We need the hinge pin for the sprung wheel arm of an indoor guide robot.

- It passes through a fork 54 mm wide over its cheeks. Each cheek is 9.85 mm thick and has a 10 mm hole.
- Between the cheeks the arm turns on it in two plain bronze bushes of 10.02 mm bore, whose middles are 21 mm apart.
- The arm swings only 4.5 degrees each way, but does so all day.
- The arm can twist in the fork with up to 41 Nm, square to the pin.
- The pin sits 48 mm above floors that are mopped daily, and gets splashed.
- It must not work its way out, and must come out with hand tools when a bush is changed.
- Two per robot, 200 a year.

Splashes and a bare running surface rule out plated steel, whose coating would wear through in the bushes. I turn the pin from 303 stainless, which cuts freely.

The shank is 9.96 mm, so it runs with 0.06 mm of play in the bushes. The cheeks' middles are 44 mm apart, so 41 Nm gives 930 N at each. From there to the middle of the nearer bush is 11.6 mm: 10.8 Nm on a section modulus of 97 mm³ makes 111 MPa, about half of what 303 bears before it yields.

A head 15 mm across and 3 mm thick stops the pin on one side. On the other, a groove 8 mm in diameter and 1.05 mm wide takes a standard E-clip, which pushes on from the side and levers off. The groove starts 0.2 mm beyond the fork, where the shank no longer bends. The far end is chamfered to find the bushes.

The model, in build123d:

```python
"""Pivot pin."""

from build123d import *

PIN_D = 10
PIN_PLAY = 0.04
PIN_GROOVE = (8, 1.05)
FORK_W = 54
UP = (Align.CENTER, Align.CENTER, Align.MIN)


def turned(profile):
    """A solid turned about Z from (diameter, z) corners."""
    with BuildPart() as part:
        with BuildSketch(Plane.XZ):
            Polygon(*[(d / 2, z) for d, z in profile], align=None)
        revolve()
    return part.part


def sleeve(outside, bore, length, edge=0):
    with BuildPart() as part:
        Cylinder(outside / 2, length, align=UP)
        Cylinder(bore / 2, length, align=UP, mode=Mode.SUBTRACT)
        if edge:
            chamfer(part.edges().filter_by(GeomType.CIRCLE), edge)
    return part.part


PIN_OUTSIDE = [(PIN_D - PIN_PLAY - 1.6, FORK_W + 4), (PIN_D - PIN_PLAY, FORK_W + 3.2), (PIN_D - PIN_PLAY, 0), (15, 0), (15, -3)]

with BuildPart() as pin:
    add(turned([(0, PIN_OUTSIDE[0][1]), *PIN_OUTSIDE, (0, PIN_OUTSIDE[-1][1])]))
    with Locations((0, 0, FORK_W + 0.2)):
        add(sleeve(2 * PIN_D, *PIN_GROOVE), mode=Mode.SUBTRACT)

result = pin.part
```
